The rotating cutter of a dredging robot needs a core that joins its blades to the motor. The motor's shaft ends in a hexagon, 49.85 mm across flats and 97 mm long, ahead of a 60 mm round shoulder. A 66 mm cap, drawn on by an M16 stud in the shaft's end, clamps the core against that shoulder. Five steel blades, 20 mm thick, stand evenly round the core from 10 to 100 mm ahead of the shoulder, with at least 30 mm between their roots for spoil to pass. A stall brings 1,400 N·m in either direction; the ground adds 5 kN along the axis and 8 kN across it. Two cores a year work in abrasive silt, and the cutter must come off on site.

Torque passes through the hexagon, so the core has a matching socket, 50 mm across flats, right through. At a stall the flats see about 36 MPa near their corners, which S355 bears easily, and S355 welds readily to the blades. But the welds shrink the core, and the shaft has only 0.15 mm of play in the socket. Once the blades are on and the core is cold, the socket's flats are therefore filed until a 49.9 mm hexagon gauge slides in over the full length. No mandrel stands in the socket during welding, as the core would shrink onto it and hold it fast.

The outside is 90 mm. That leaves 16 mm of wall over the socket's corners, and about 36 mm between blade roots (a pitch of 56.5 less 20). The core is 100 mm long, 3 mm more than the shaft's hexagon, so the cap clamps the core and not the shaft's end.

It is turned from bar with a 51 mm bore, slightly wider than the flats. The broach then cuts only the six corners, and the middle of each flat stands clear, so the drive bears toward the corners, where the lever is longest. The small chamfers at both mouths are 53 mm across and stop short of the socket's corners, at 57.7 mm, so they don't lead it onto the shaft. After broaching, the socket's edges need a 0.5 mm bevel, filed at both mouths; its corners then reach 58.9 mm, still inside the 60 mm shoulder.

CAD program (build123d, mm):

```python
"""Crown hub."""

from build123d import *

CUT = Mode.SUBTRACT
SHAFT_HEX = 50
HUB_PILOT = 51
CROWN_HUB_D = 90
CROWN_HUB_L = 100


def hexagon(flats, z0, z1, mode=Mode.ADD):
    with BuildSketch(Plane.XY.offset(z0)) as head:
        RegularPolygon(flats / 2, 6, major_radius=False)
    extrude(head.sketch, z1 - z0, mode=mode)


def turn(profile, mode=Mode.ADD):
    """Revolves the points (radius, z) about z, into the part at hand."""
    revolve(Plane.XZ * Face(Wire.make_polygon(profile)), Axis.Z, mode=mode)


def ring_profile(d, hole_d, length, edge=1):
    """A plain ring with chamfers at the mouths of its bore."""
    r, h = d / 2, hole_d / 2
    return [(h + edge, 0), (r, 0), (r, length), (h + edge, length), (h, length - edge), (h, edge)]


CROWN_HUB_PROFILE = ring_profile(CROWN_HUB_D, HUB_PILOT, CROWN_HUB_L)

with BuildPart() as hub:
    turn(CROWN_HUB_PROFILE)
    hexagon(SHAFT_HEX, 0, CROWN_HUB_L, CUT)

result = hub.part
```
